This part carries the front bumper and two body posts of a 3.5 kg model crawler, ahead of its short frame. Datum: the frame's flat top on the centreline, at the line of its front bolts; x is forward.

- Frame: M3 bolts from below at x = 0, 36 mm each side; M3 screws from above at x = -13.5, 41.3 mm each side.
- Posts: at x = 39.5, 40 mm each side, seated 3 mm above the datum and screwed from below. Each has a 2.7 mm peg 7 mm behind it.
- Bumper: its seat is 43 mm below the datum, with screws from below at x = 138 and 149, 25 mm each side.
- Battery: 46 mm wide, reaching x = 1.5; it must lift straight out.
- Load: 35 N upward at x = 156 without lasting bend.
- Mud and water.
- 4,000 a year.

Frame top and bumper seat are two levels 43 mm apart, so one sheet with two bends joins them. At 4,000 a year it is laser-cut and bent, with no press tool. 6061-T6 is strong enough and anodises well. The inner bend radius is 7.5 mm, 2.5 times the thickness, to keep this hard temper from cracking.

The battery needs a notch in the rear edge, which leaves an arm on each side. The load peaks there, at the bolts: 35 x 156 = 5,460 N mm. Each arm is 15.2 mm wide beside its hole. At 3 mm thick the stress is 5,460 / (2 x 15.2 x 9 / 6) = 120 MPa, against a yield of about 276. A load of about 80 N would bend it.

The plate is 90 mm wide. Four triangular windows leave an X and save mass where the bending moment is lower. The foremost window ends at x = 100, which is 2.5 thicknesses, 7.5 mm, from where the upper bend starts. With its edge 4 mm further forward, only 3.5 mm would be left, and the window would bulge and the bend come out uneven. The bolt holes are tapped M3 in the plate, so no nuts are needed on top.

CAD program (build123d, mm):

```python
"""Front plate. The brief's datum lies at x = 116, y = 0, z = 164 here."""

import math
from build123d import *

SIDES = (-1, 1)
DRAFT = 1
PLATE_T, RAIL_T = 4, 4
RAIL_Y = 42
RAIL_IN = RAIL_Y - PLATE_T
SHEET_T, SHEET_R, SHEET_HALF, SHEET_Z = 3, 7.5, 45, 167
BLOCK_X = (95, 106)
BLOCK_W = 6.6
SHEET_SCREW = (102.5, RAIL_IN + BLOCK_W / 2)
SHEET_BOLT = (116, RAIL_IN - RAIL_T / 2)
FRONT_LEG, FRONT_FOOT, FRONT_TOE = 234, 121, 272  # outer face of the leg, top of the foot, its end
REAR_LEG, REAR_FOOT, REAR_TOE = 247, 94, 273
POST_X = 155.5
FRONT_POST_Y = 40
REAR_POST_Y = 38.5
POST_PEG = 7
BUMPER_SCREWS = [(x, y) for x in (254, 265) for y in (-25, 25)]
REAR_BAR_SCREWS = [(268.5, y) for y in (-25, 25)]
Z = Vector(0, 0, 1)
CUT, KEEP = Mode.SUBTRACT, Mode.INTERSECT


def polar(r, degrees, about=(0, 0)):
    return about[0] + r * math.cos(math.radians(degrees)), about[1] + r * math.sin(math.radians(degrees))


def outline(*corners, r=0):
    """A closed outline. A corner's third number is its own radius."""
    with BuildSketch() as sketch:
        Polygon(*[c[:2] for c in corners], align=None)
        for corner in corners:
            if radius := corner[2] if len(corner) > 2 else r:
                fillet(sketch.vertices().sort_by_distance((*corner[:2], 0))[0], radius)
    return sketch.face()


def mirrored(corners, axis=0):
    """The corners of one half, and back along the other half."""
    other = [tuple(-v if k == axis else v for k, v in enumerate(c)) for c in reversed(corners) if c[axis]]
    return [*corners, *other]


def disc(r, at=(0, 0)):
    return Face(Wire.make_circle(r, Plane((*at, 0))))


def belt(*wheels):
    """The outline of a belt round circles (x, y, r), given anticlockwise."""
    pairs = list(zip(wheels, wheels[1:] + wheels[:1]))
    ways = [math.degrees(math.atan2(b[1] - a[1], b[0] - a[0]) - math.acos((a[2] - b[2]) / math.dist(a[:2], b[:2]))) for a, b in pairs]
    edges = []
    for k, (a, b) in enumerate(pairs):
        wrap = (ways[k] - ways[k - 1]) % 360
        edges += [Edge.make_three_point_arc(*[polar(a[2], ways[k - 1] + wrap * f, a) for f in (0, 0.5, 1)]),
                  Edge.make_line(polar(a[2], ways[k], a), polar(b[2], ways[k], b))]
    return Face(Wire(edges))


def top(z):
    """Sketch plane x, y at a height."""
    return Plane.XY.offset(z)


def side(y):
    """Sketch plane x, z; it faces -y."""
    return Plane.XZ.offset(-y)


def prism(sketch, plane, height, draft=0):
    """An extrusion that narrows away from its plane by the draft."""
    way = plane.z_dir * math.copysign(1, height)
    solid = Solid.extrude(plane * sketch, way * abs(height))
    if draft:
        walls = [f for f in solid.faces() if abs(f.normal_at().dot(way)) < 0.5]
        solid = solid.draft(walls, Plane(plane.origin, z_dir=way), draft)
    return solid


def pad(sketch, plane, *heights, draft=DRAFT, mode=Mode.ADD):
    """Extrudes a sketch by one height, or to both sides of a parting plane by two."""
    halves = [prism(sketch, plane, height, draft) for height in heights]
    add(halves[0].fuse(*halves[1:]) if halves[1:] else halves[0], mode=mode)


def stud(at, way, d, length, draft=0, mode=Mode.ADD):
    pad(disc(d / 2), Plane(at, z_dir=way), length, draft=draft, mode=mode)


def hole(at, way, d, depth, draft=0):
    stud(at, way, d, depth, draft, CUT)


def x_windows(centre, half_l, half_w, rear, nose):
    """Four triangles round an X."""
    flanks = [[(centre - half_l, s * half_w), (centre + half_l, s * half_w), (centre, s * 6)] for s in SIDES]
    return [*flanks, [(rear, -24), (centre - 7, 0), (rear, 24)], [(nose, -24), (nose, 24), (centre + 7, 0)]]


END_PLATES = {
    "front": dict(leg=FRONT_LEG, foot=FRONT_FOOT, toe=FRONT_TOE, notch=(123, 23), post=FRONT_POST_Y, peg=-POST_PEG, bumper=BUMPER_SCREWS,
                  windows=x_windows(192, 23, 33, 162, 216), ovals=[((137, s * 9.5, 5.5), (144, s * 9.5, 4)) for s in SIDES],  # the foremost window ends 2.5 thicknesses before the bend
                  spare=[(x, s * y) for x in (148.5, 154) for y in (20, 27) for s in SIDES]),
    "rear": dict(leg=REAR_LEG, foot=REAR_FOOT, toe=REAR_TOE, notch=(117, 21), post=REAR_POST_Y, peg=-POST_PEG, bumper=REAR_BAR_SCREWS,
                 windows=[*x_windows(198, 25, 31, 166, 230), [(126, -18), (156, -28), (156, 28), (126, 18)]], ovals=[],
                 spare=[(x, s * REAR_POST_Y) for x in (166, 171.5, 177, 182.5) for s in SIDES])}
SPARE_HOLE, SHEET_HOLE, PEG_HOLE = 2.5, 3.4, 3


def plate_edge(end, far):
    """The plan outline of an end plate, out to x = far. Its necks yield at 80 N (rear 100 N) on the bumper, up or down; lifting the vehicle there asks 13 N."""
    depth, half = END_PLATES[end]["notch"]
    return outline(*mirrored([(far, SHEET_HALF), (BLOCK_X[0] + 2, SHEET_HALF, 3), (BLOCK_X[0] + 2, SHEET_HALF - 8, 3), (depth, half, 4)], 1))


def plate_openings(end):
    """All that is cut through the top of an end plate, except the holes for the bolts from below."""
    size = END_PLATES[end]
    holes = [((SHEET_SCREW[0], s * SHEET_SCREW[1]), SHEET_HOLE) for s in SIDES] + [((POST_X, s * size["post"]), SHEET_HOLE) for s in SIDES]
    holes += [((POST_X + size["peg"], s * size["post"]), PEG_HOLE) for s in SIDES] + [(at, SPARE_HOLE) for at in size["spare"]]
    return [*[disc(d / 2, at) for at, d in holes], *[belt(*oval) for oval in size["ovals"]], *[outline(*w, r=2) for w in size["windows"]]]


end = "front"

leg, foot, toe = (END_PLATES[end][k] for k in ("leg", "foot", "toe"))
t, r = SHEET_T, SHEET_R
with BuildPart() as plate:
    pad(outline((BLOCK_X[0], SHEET_Z), (leg, SHEET_Z, r + t), (leg, foot, r), (toe, foot), (toe, foot - t), (leg - t, foot - t, r + t),
                (leg - t, SHEET_Z - t, r), (BLOCK_X[0], SHEET_Z - t)), side(SHEET_HALF), 2 * SHEET_HALF, draft=0)
    pad(plate_edge(end, toe), top(0), SHEET_Z, draft=0, mode=KEEP)
    add([prism(opening, top(SHEET_Z), -t) for opening in plate_openings(end)], mode=CUT)
    for x, y in END_PLATES[end]["bumper"]:
        hole((x, y, foot), -Z, SHEET_HOLE, t)
    for s in SIDES:
        hole((SHEET_BOLT[0], s * SHEET_BOLT[1], SHEET_Z), -Z, 3, t)

result = plate.part
```
